- Role: mounts the small servo motor that bends a robot's wrist, across the inside of the forearm.
- Datum: the motor's axis on its mounting face; x runs along the forearm and the belt.
- Motor: 100 W, 0.62 kg, face 40 mm square, spigot 30 mm across and 2.5 high, four M3 x 8 screws from its own side, through its 5 mm flange, on a 46 mm circle at 45°.
- Forearm: four posts with M3 threads at x = ±14, y = ±33, their tops level with the motor's face, reached from the pulley's side. Side walls stand 42 mm from the x axis.
- The belt needs 4 mm of adjustment along x. It runs 20.5 mm above the motor's face and pulls up to 67 N.
- The forearm turns any way up.
- Sealed, dry space.
- One per robot, 300 a year.

The posts stand outside the motor's square, two on each side, and the belt has to be tensioned along x. So the plate is the motor's 40 mm square with four ears. Each ear is 10 mm wide and has a slot for M3 with 4 mm of travel. The whole plate is 44 x 76 mm, and the ears end 4 mm short of the walls.

A 30 mm bore right through centres the motor. The motor's screws come from below and need threads in the plate. The plate is 4 mm thick, and the M3 x 8 screws reach 3 mm into it through the motor's 5 mm flange. That is one diameter of 6061, enough for a light motor and a 67 N belt. The bore leaves 5 mm at the middle of each side, where the motor's own flange backs the plate.

The outline and slots are laser-cut, with rounded inside corners where the ears join. Bore and threads follow from the motor's side in one setting, so the threads meet the motor's holes. Motor and posts bear on the same flat face of the plate, so the shaft stands square to the belt.

CAD program (CadQuery, mm):

```python
"""J5 motor plate."""

from math import asin, cos, pi
import cadquery as cq

FOREARM_LENGTH = 348
LEAD_IN = 0.5
CLEARANCE = {3: 3.4, 4: 4.5, 5: 5.5, 6: 6.6, 8: 9, 10: 11}
MOTOR_100 = {"frame": 40, "spigot": 30, "pcd": 46, "screw": 3}
J5_STAGE = {"pitch": 3, "wheel": 36, "pinion": 30, "teeth": 125}
TENSION = 4  # travel of a motor plate


def centres(pitch, wheel, pinion, teeth):
    """The distance between a belt's pulleys."""
    r1, r2 = (n * pitch / (2 * pi) for n in (wheel, pinion))
    span = teeth * pitch / 2
    for _ in range(8):
        slant = asin((r1 - r2) / span)
        span = (teeth * pitch - r1 * (pi + 2 * slant) - r2 * (pi - 2 * slant)) / (2 * cos(slant))
    return span


def pairs(*spots):
    """Each spot, and its mirror image across the first axis."""
    return [(a, side * b) for a, b in spots for side in (1, -1)]


SMALL_PLATE_T = 4
J5_MOTOR_X = FOREARM_LENGTH - centres(**J5_STAGE)
J5_POSTS = pairs((196, 33), (224, 33))
J5_EARS = [(x - J5_MOTOR_X, y) for x, y in J5_POSTS]

motor = MOTOR_100
thick = SMALL_PLATE_T
ears = J5_EARS
ear = 10
m = 3

# The motor's square, with an ear round each slot
square = cq.Workplane("XY").rect(motor["frame"], motor["frame"]).extrude(thick).edges("|Z").fillet(3)
stems = (
    cq.Workplane("XY")
    .pushPoints([(x, 0) for x, y in ears if y > 0])
    .rect(ear, 2 * ears[0][1])
    .extrude(thick)
)
ends = cq.Workplane("XY").pushPoints(ears).slot2D(TENSION + 2 + ear, ear).extrude(thick)
plate = square.union(stems).union(ends)

# Inner corners, where the stems meet the square and the ears
plate = plate.edges("|Z").filter(lambda e: 18 < abs(e.Center().y) < 30).fillet(3.2)

# Spigot seat, with its lead-in on the motor's side
plate = (
    plate.faces(">Z").workplane(origin=(0, 0, 0))
    .hole(motor["spigot"])
    .faces("<Z").edges("%CIRCLE").edges(cq.selectors.RadiusNthSelector(-1))
    .chamfer(LEAD_IN)
)

# Motor screws and tensioning slots
result = (
    plate.faces(">Z").workplane(origin=(0, 0, 0))
    .polarArray(motor["pcd"] / 2, 45, 360, 4)
    .hole(motor["screw"])
    .faces(">Z").workplane(origin=(0, 0, 0))
    .pushPoints(ears)
    .slot2D(TENSION + CLEARANCE[m], CLEARANCE[m])
    .cutThruAll()
)
```
